Innermost of three nested shafts in a robot's forearm, this one drives the tool flange's rotation. All positions are along the forearm, from the elbow's axis.

1. At the rear a gear, 15 bore, sits from 128 to 153 with a 5 x 5 x 18 key. It must not creep off rearward.
2. A ball bearing 15 x 35 x 11 follows from 153 to 164 and places the shaft.
3. At the front the shaft slides into a bevel pinion: 15 socket from 1,090 to 1,118, keyway 21 long for the same key.
4. The tube round it has a 20 bore. A steadying bush may be bonded on at mid-length; leave it 0.8 of wall.
5. The housing's wall behind lies at 117.
6. Peak torque is 23 N m, top speed 2,420 rpm, or 2,470 while the other wrist joints turn too.
7. Quantity: 3,000 a year.

Whirling is the problem. In a 20 bore I can have 18 mm at most, if the bush is to keep its 0.8 wall. Over some 940 mm from bearing to socket, a plain 18 shaft whirls near 2,500 rpm, right at its top speed. With the bush at mid-length the span halves and the limit rises about fourfold, so the shaft depends on that bush.

I take bright C45 bar and leave the middle at 18. The rear is ground to 15 for bearing and gear, up to a shoulder at 164, with a circlip groove behind the gear. The front is 14.96 to slide into its socket, and stops 6 mm short of the floor.

The key seats are the weak places. Counted as a 12 mm core, they see 68 MPa in shear at peak torque.

The part in build123d (millimetres):

```python
"""J6 drive shaft."""

import math
from collections import namedtuple
from build123d import *

PLAY = 0.02  # a side, off the spigots that centre a joint
TIGHT = 0.006  # a side, on press seats
CIRCLIPS = {15: (14.3, 1), 25: (23.9, 1.2), 35: (37, 1.5), 45: (42.5, 1.75), 50: (47, 2), 52: (55, 2), 55: (58, 2), 90: (93.5, 3)}  # DIN 471 and 472: groove, thickness
KEY, KEY_LENGTH, KEY_DEPTH = 5, 18, 3  # DIN 6885
Seat = namedtuple("Seat", "side kind centre inner outer floor top")  # a bore, boss, groove, ring, chamfer, ramp or round face, cut from top to floor
Pad = namedtuple("Pad", "side centre size floor top corner", defaults=(10,))  # a milled flat
SKETCH_PLANES = {"X": Plane.YZ, "Y": Plane.XZ, "Z": Plane.XY}


def point(axis, level, u=0, v=0):
    return Vector({"X": (level, u, v), "Y": (u, level, v), "Z": (u, v, level)}[axis[-1]])


def way(side):
    return point(side, -1 if side[0] == "-" else 1) if isinstance(side, str) else side


def corners_of(size, centre=(0, 0), *radius):
    return [(centre[0] + a * size[0] / 2, centre[1] + b * size[1] / 2, *radius) for a, b in ((-1, -1), (1, -1), (1, 1), (-1, 1))]


def rounded(corners):
    """An outline's bends: where each begins, its middle if it is an arc, and where it ends."""
    bends = []
    for k, corner in enumerate(corners):
        here, size = Vector(corner[:2]), corner[2] if len(corner) > 2 else 0
        back, ahead = ((Vector(corners[j % len(corners)][:2]) - here).normalized() for j in (k - 1, k + 1))
        half = math.radians(back.get_angle(ahead)) / 2
        run = size / math.tan(half) if size > 0 else -size
        middle = here + (back + ahead).normalized() * (size / math.sin(half) - size) if size > 0 else None
        bends.append((here + back * run, middle, here + ahead * run))
    return bends


def oblong(size, centre=(0, 0), radius=0):
    return rounded(corners_of(size, centre, radius))


def sketch(bends, plane=Plane.XY):
    with BuildSketch(plane) as drawn:
        with BuildLine():
            for (start, middle, end), (following, _, _) in zip(bends, bends[1:] + bends[:1]):
                if middle is not None:
                    ThreePointArc(start, middle, end)
                elif (end - start).length > 1e-6:
                    Line(start, end)
                if (following - end).length > 1e-6:
                    Line(end, following)
        make_face()
    return drawn.sketch


def slab(axis, bends, start, end, edge=0, draft=0, mode=Mode.ADD):
    """An outline extruded along an axis. edge rounds the far rim, or (near, far) both."""
    plane, along = SKETCH_PLANES[axis], point(axis, math.copysign(1, end - start))
    with BuildPart() as body:
        extrude(sketch(bends, plane.offset(plane.z_dir.dot(point(axis, start)))), amount=abs(end - start), dir=along)
        if draft:
            walls = [face for face in body.faces() if abs(face.normal_at().dot(along)) < 0.5]
            add(body.solid().draft(walls, Plane(point(axis, start), z_dir=along), draft), mode=Mode.REPLACE)
        for rim, radius in zip((0, -1), edge if isinstance(edge, tuple) else (0, edge)):
            if radius:
                fillet(body.faces().sort_by(Axis((0, 0, 0), along))[rim].edges(), radius)
    add(body.part, mode=mode)


def turned(profile, axis="Z", centre=(0, 0), mode=Mode.ADD):
    origin, along, out = point(axis, 0, *centre), point(axis, 1), point(axis, 0, -1, 0)
    revolve(sketch(rounded(profile), Plane(origin, x_dir=out, z_dir=out.cross(along))), Axis(origin, along), mode=mode)


def barrel(radius, start, end, axis="Z", centre=(0, 0), bore=0, edge=0, mode=Mode.ADD):
    turned([(bore, start), (radius, start), (radius, end, edge), (bore, end)], axis, centre, mode)


def machine(cuts):
    """Takes seats, flats and holes out of the piece being built."""
    bits, threads = [], []
    for cut in cuts:
        if isinstance(cut, Seat) and cut.kind in ("chamfer", "ramp"):
            (near, low), (far, high) = ((cut.inner + k * (cut.outer - cut.inner), cut.floor + k * (cut.top - cut.floor)) for k in (-1, 2 if cut.kind == "chamfer" else 1))
            turned([(near, low), (far, high), (near, high)], cut.side[1], cut.centre, Mode.SUBTRACT)
        elif isinstance(cut, Seat):
            barrel(cut.outer, cut.floor, cut.top, cut.side[1], cut.centre, bore=cut.inner * (cut.kind in ("boss", "ring")), mode=Mode.SUBTRACT)
        elif isinstance(cut, Pad):
            slab(cut.side[1], oblong(cut.size, cut.centre, cut.corner), cut.floor, cut.top, mode=Mode.SUBTRACT)
        else:
            mouth = Plane(cut.at, z_dir=-way(cut.side))
            (threads if cut.kind == "flat" else bits).append(Solid.make_cylinder((cut.d - cut.pitch) / 2, cut.depth, mouth))
            threads += [Solid.make_cylinder(cut.d / 2, cut.thread, mouth)] if cut.thread else []
    for tools in (threads, bits):
        if tools:
            add(tools, mode=Mode.SUBTRACT)


EDGE = -0.5  # lead-in chamfer


def groove(radius, level):
    """The corners of a DIN 471 circlip's groove, rising along a shaft."""
    root, thick = CIRCLIPS[round(2 * radius)]
    return [(radius, level), (root / 2, level), (root / 2, level + thick + 0.1), (radius, level + thick + 0.1)]


def key_seat(radius, level):
    return Pad("+X", (0, level), (KEY, KEY_LENGTH), radius - KEY_DEPTH, radius + 0.1, KEY / 2)


J6_SHAFT = [(0, 124), (7.5 + TIGHT, 124, EDGE), *groove(7.5 + TIGHT, 126.9), (7.5 + TIGHT, 164), (9, 164), (9, 1088, EDGE), (7.5 - PLAY, 1088), (7.5 - PLAY, 1112, -1), (0, 1112)]
KEY_SEATS = {"J4": (25, (221, 981)), "J5": (15, (180, 1071)), "J6": (7.5, (140, 1100))}  # radius, middles


def shaft_key_seats(joint):
    radius, middles = KEY_SEATS[joint]
    return [key_seat(radius, level) for level in middles]


profile = J6_SHAFT
cuts = shaft_key_seats("J6")

with BuildPart() as part:
    turned(profile)
    machine(cuts)

result = part.part
```
